A robot's cable harness passes down through its waist gearbox, inside a hollow gear that spins at some 600 rpm. We need a guard between the two.

The datum is the top of the deck that the guard hangs from. The deck's hole is 94 mm across down to 16 mm. The gear's 100 mm bore starts 18 mm down and ends with the gearbox at 245 mm. Two M6 threads in the deck stand 57 mm to each side of the axis. The harness is up to 42 mm thick and twists by 170° each way as the waist turns, so it rubs on whatever surrounds it. There may be a trace of oil. The guard carries no other load. 1,500 a year.

The harness rubs here all its life, so I want a smooth, slightly slippery wall with no seam. PA6 gives that and tolerates oil, and 1,500 a year carries a simple mould with one long core.

The tube reaches 245 mm down, the full length of the spinning gear. Its wall is 3 mm. The outside tapers from 93 to 84 mm and the bore from 87 to 78, about 1° a side, so that it leaves the core. The thick end just enters the deck's hole, and at the gear's mouth almost 4 mm of air is left all round, growing to 8 at the bottom. The bore's upper and lower edges are rounded by 2 mm for the cables; a square lower edge would chafe the harness where it leaves the tube. The floor of the cavity forms the lower rounding, and any flash where the floor meets the core is taken off.

A 3 mm flange with two ears takes the M6 screws.

CAD program (OpenSCAD, mm):

```openscad
// Protection tube.

$fn = 192;

eps = 0.01;

CLEARANCE = 6.6;  // ISO 273, M6

GUIDE_TUBE = [[42, -245], [46.5, 0], [46.5, 3], [43.5, 3, 2], [39, -245, 2]];
GUIDE_TUBE_FLANGE = [[57, 0, 9], [0, 0, 49], [-57, 0, 9]];
GUIDE_TUBE_SCREWS = [[57, 0], [-57, 0]];
grip = 3;
overlap = 0.5;  // of the flange into the tube's wall

function xy(p) = [p[0], p[1]];
function unit(v) = v / norm(v);

// The arc of radius r that rounds the convex corner p between a and b, counterclockwise.
function fillet(a, p, b, r, steps = 24) =
    let (
        ua = unit(a - p),
        ub = unit(b - p),
        half = acos(ua * ub) / 2,
        centre = p + unit(ua + ub) * r / sin(half),
        from = p + ua * r / tan(half) - centre,
        start = atan2(from[1], from[0]),
        sweep = 180 - 2 * half
    )
    [for (k = [0 : steps])
        let (angle = start + sweep * k / steps)
        centre + r * [cos(angle), sin(angle)]];

// The area inside the circles and their tangents.
module outline(circles) {
    hull()
        for (c = circles)
            translate([c[0], c[1]])
                circle(r = c[2]);
}

// The area inside corners [u, v] or [u, v, fillet].
module rounded_polygon(corners) {
    n = len(corners);
    polygon([
        for (k = [0 : n - 1])
            let (
                c = corners[k],
                before = xy(corners[(k + n - 1) % n]),
                after = xy(corners[(k + 1) % n])
            )
            each (len(c) == 3 ? fillet(before, xy(c), after, c[2]) : [c])
    ]);
}

module flange() {
    linear_extrude(grip)
        difference() {
            outline(GUIDE_TUBE_FLANGE);
            circle(r = GUIDE_TUBE[1][0] - overlap);
        }
}

difference() {
    union() {
        flange();
        rotate_extrude()
            rounded_polygon(GUIDE_TUBE);
    }
    for (p = GUIDE_TUBE_SCREWS)
        translate([p[0], p[1], -1])
            cylinder(d = CLEARANCE, h = grip + 1 + eps);
}
```
